In each pole of a fuse disconnector, 32 A must pass from a wire terminal to the upper cap of a fuse link, which swings in and out. Positions are forward of the rail seat / above the lower end. The cap, 14.3 mm across, comes to rest centred on 42.7/63.5, swinging rearward about 44.3/42, with its axis leaning forward 30° from upright; a plastic wall moves with it inside a radius of 19.2 about the same point and must not be touched. At the terminal, an M5 screw on height 85 bears from the front at 20.2, and a cage 10 wide inside and 9.6 long presses the wire from behind with 2.5 kN. A steel spring, 5 wide, embraces the grip from outside and adds 15 N a side; the total wanted is about 23 N. The metal runs warm, and 100,000 are needed yearly.

I make jaws and terminal tail in one piece, so there is no joint to heat up. It is copper strip 1.2 thick, stamped, formed and silver-plated. The tail is 9 wide to pass the cage: 32 / 10.8 = 3.0 A/mm². It slopes down from the clip, runs level to the back, then turns upright to lie between screw and wire.

The jaws are 7 wide and stamped 14 apart; the steel spring draws them in to 13.6, so a 14.3 cap always spreads them. They run 2.2 past the cap's axis and then flare by 30° to catch it.

The moving wall would meet a full-width jaw near its tip. I therefore cut one edge back by 3.7 over the last 3.6 before the flare. On the cap's axis 5.6 is left, which carries 16 / 6.7 = 2.4 A/mm², still below the tail. All bends have a 1.2 inside radius, equal to the thickness.

CAD program (CadQuery, mm):

```python
"""Upper contact.

It is drawn lying on z = 0 with its jaws up and its tail toward +y; the origin is the middle of the clip's back.
In the pole it is turned over: the origin comes to 29.6 forward of the rail seat and 71.0 above the lower end,
and the jaws point forward and 30 degrees down. Places in the pole are (y, z), with y negative forward of the rail seat.
"""

from math import cos, radians, sin, tan
import cadquery as cq

HEIGHT = 92
PIVOT = (-44.3, 42)
SWING = 60
SCREW_Z = 7
CAGE_L = 9.6
LINK_V = 12.1
STRIP, BEND_R, TAIL_W, TAIL_Y = 1.2, 1.2, 9, -19.6
JAW_GAP, JAW_W, JAW_REACH, JAW_PAST, FLARE, FLARE_L = 14, 7, 15.1, 2.2, 30, 2  # as stamped; the backing spring draws empty jaws in to 13.6
JAW_CUT = (3.7, 3.6)  # the upper jaws narrow by so much, over this length before the flare, to pass outside the pocket's closed wall
JAW_U, RUN_Z = {1: 17.8, -1: -25.5}, {1: 64.8, -1: 14}  # upper, lower


def shut(u, v):
    """Where a point of the shut carrier lies in the pole."""
    c, s = cos(radians(SWING)), sin(radians(SWING))
    return PIVOT[0] - u * c + v * s, PIVOT[1] + u * s + v * c


def strip(points, radius, thickness, width, plane):
    """Bent strip along a middle line in the plane; radius is inside, for all bends."""
    corners = [cq.Vector(*p) for p in points]
    middle = cq.Workplane(plane).moveTo(*points[0])
    for before, corner, after in zip(corners, corners[1:], corners[2:]):
        back, ahead = (before - corner).normalized(), (after - corner).normalized()
        reach = (radius + thickness / 2) / tan(back.getAngle(ahead) / 2)
        start, end = corner + back * reach, corner + ahead * reach
        middle = middle.lineTo(start.x, start.y).tangentArcPoint((end.x, end.y), relative=False)
    middle = middle.lineTo(*points[-1])

    origin, toward = (middle.plane.toWorldCoords(p) for p in points[:2])
    section = cq.Plane(origin=origin, xDir=middle.plane.zDir, normal=toward - origin)
    return cq.Workplane(section).rect(width, thickness).sweep(middle.wire().val())


def walk(start, *legs):
    """Points along legs of (length, heading)."""
    points = [start]
    for length, heading in legs:
        points.append((points[-1][0] + length * cos(radians(heading)), points[-1][1] + length * sin(radians(heading))))
    return points


JAW = walk(((JAW_GAP + STRIP) / 2, STRIP / 2), (JAW_REACH + JAW_PAST - STRIP / 2, 90), (FLARE_L, 90 - FLARE))


def u_shape(leg):
    return [(-x, z) for x, z in reversed(leg)] + leg


def tail(way):
    """Middle line of a tail: down from the clip, level to the back, then upright through the cage."""
    y, z = shut(JAW_U[way], LINK_V + way * (JAW_REACH - STRIP / 2))
    neck = (z - RUN_Z[way]) / sin(radians(SWING))
    run = TAIL_Y - y - neck * cos(radians(SWING))
    rise = abs(HEIGHT / 2 + way * (HEIGHT / 2 - SCREW_Z + CAGE_L / 2) - RUN_Z[way])
    return walk((0, STRIP / 2), (neck, 0), (run, -way * SWING), (rise, -way * SWING - 90))


def contact(way):
    jaws = strip(u_shape(JAW), BEND_R, STRIP, JAW_W, "XZ")
    return jaws.union(strip(tail(way), BEND_R, STRIP, TAIL_W, "YZ"))


edge, flare, (wide, long) = JAW_W / 2, JAW[1][1], JAW_CUT
narrowing = (
    cq.Workplane("YZ")
    .polyline([(edge, flare - long), (edge, flare + 2 * FLARE_L), (edge - wide, flare + 2 * FLARE_L), (edge - wide, flare)])
    .close()
    .extrude(JAW_GAP, both=True)
)

result = contact(1).cut(narrowing)
```
